Please design the output gear that rolls a robot's forearm. It transmits 1.22 kN·m continuously and 2.4 kN·m at peak, both ways, in an oil-filled case.

Its pinion has 19 teeth of module 3, a 20° pressure angle and a profile shift of +0.3, at a centre distance of 153 mm. Datum is the end face of the hollow sleeve that the gear drives, counting away from the sleeve. The pinion's teeth run from −5 to +34 mm.

The sleeve is 140 mm across, ground, and reaches the datum. Eight M12 screws on a 115 mm circle go through the gear and the sleeve. Their heads are 12 mm high and shouldn't stand out beyond the teeth. A cable tube, 55 mm across, is pressed into the gear's middle. Play at the teeth must stay small, so the gear has to run true. 1,200 a year.

The centre distance fixes the tooth count: 2 × 153 / 3 − 19 = 83. A shift of −0.3 balances the pinion's.

At peak the teeth carry 2,400 / 0.1245 = 19.3 kN. With 36 mm of width I estimate about 1,480 N/mm² on the flanks. Only a case-hardened gear bears that, so I take 16MnCr5, turned, hobbed and hardened. The teeth are open at both ends for the hob. The pinion is wider on both sides, so the full width always meshes.

A 15 mm web takes the screws, and a 210 mm recess on its outer side is 18 mm deep, so the 12 mm heads stay inside. This leaves a rim almost 15 mm thick under the teeth, about twice their height.

On the sleeve's side, a 140 mm recess 3 mm deep centres the gear. It and the 55 mm bore are ground after hardening, since hardening distorts them. It distorts the teeth too, and that would show as play, so their flanks are ground last, with the gear set true to this recess. The screws' grip carries the torque.

CAD program (CadQuery, mm):

```python
"""Axis 4 gear. The datum, the sleeve's end face, is z = 27, and Z points away from the sleeve."""

import math
import cadquery as cq

LEAD_IN = 0.5

MODULE, TEETH, SHIFT, START, END = 3, 83, -0.3, 24, 60
THINNED = 0.005  # off each tooth, in modules
PITCH_RADIUS = MODULE * TEETH / 2
TIP = round(MODULE * (TEETH + 2 + 2 * SHIFT), 2)

SLEEVE_BORE, BORE, RECESS = 140, 55, 210  # diameters
DATUM, WEB_TOP = 27, 42
SCREWS, SCREW_PCD, SCREW_CLEAR = 8, 115, 13.5


def polar(radius, angle):
    return radius * math.cos(math.radians(angle)), radius * math.sin(math.radians(angle))


def gap():
    """The section of the tooth space on +X: involute flanks of 20 degrees."""
    alpha = math.radians(20)
    base, root, top = PITCH_RADIUS * math.cos(alpha), TIP / 2 - 2.25 * MODULE, TIP / 2 + 0.05 * MODULE

    def flank(r, side):
        roll = math.acos(min(base / r, 1))
        tooth = (math.pi / 2 + 2 * SHIFT * math.tan(alpha) - THINNED) / TEETH + math.tan(alpha) - alpha - math.tan(roll) + roll
        return polar(r, side * math.degrees(math.pi / TEETH - tooth))

    right, left = ([flank(root + (top - root) * (k / 4) ** 1.5, side) for k in (0, 2, 4)] for side in (-1, 1))
    return (
        cq.Workplane("XY", origin=(0, 0, START))
        .moveTo(*right[0])
        .threePointArc(right[1], right[2])
        .lineTo(top + MODULE, 0)
        .lineTo(*left[2])
        .threePointArc(left[1], left[0])
        .close()
    )


# The blank: radius and height, with a chamfer on every edge that leads in
GEAR_4_BLANK = [
    (SLEEVE_BORE / 2 + LEAD_IN, START),
    (TIP / 2 - LEAD_IN, START),
    (TIP / 2, START + LEAD_IN),
    (TIP / 2, END - LEAD_IN),
    (TIP / 2 - LEAD_IN, END),
    (RECESS / 2 + LEAD_IN, END),
    (RECESS / 2, END - LEAD_IN),
    (RECESS / 2, WEB_TOP),
    (BORE / 2 + LEAD_IN, WEB_TOP),
    (BORE / 2, WEB_TOP - LEAD_IN),
    (BORE / 2, DATUM + LEAD_IN),
    (BORE / 2 + LEAD_IN, DATUM),
    (SLEEVE_BORE / 2, DATUM),
    (SLEEVE_BORE / 2, START + LEAD_IN),
]
blank = cq.Workplane("XZ").polyline(GEAR_4_BLANK).close().revolve(360, (0, 0), (0, 1))

# Tooth spaces
space = gap().extrude(END - START).val()
spaces = cq.Workplane("XY").polarArray(0, 0, 360, TEETH).eachpoint(lambda loc: space.moved(loc))

# Clearance holes for the sleeve's screws
holes = (
    cq.Workplane("XY", origin=(0, 0, DATUM))
    .polarArray(SCREW_PCD / 2, 0, 360, SCREWS)
    .circle(SCREW_CLEAR / 2)
    .extrude(WEB_TOP - DATUM)
)

result = blank.cut(spaces).cut(holes)
```
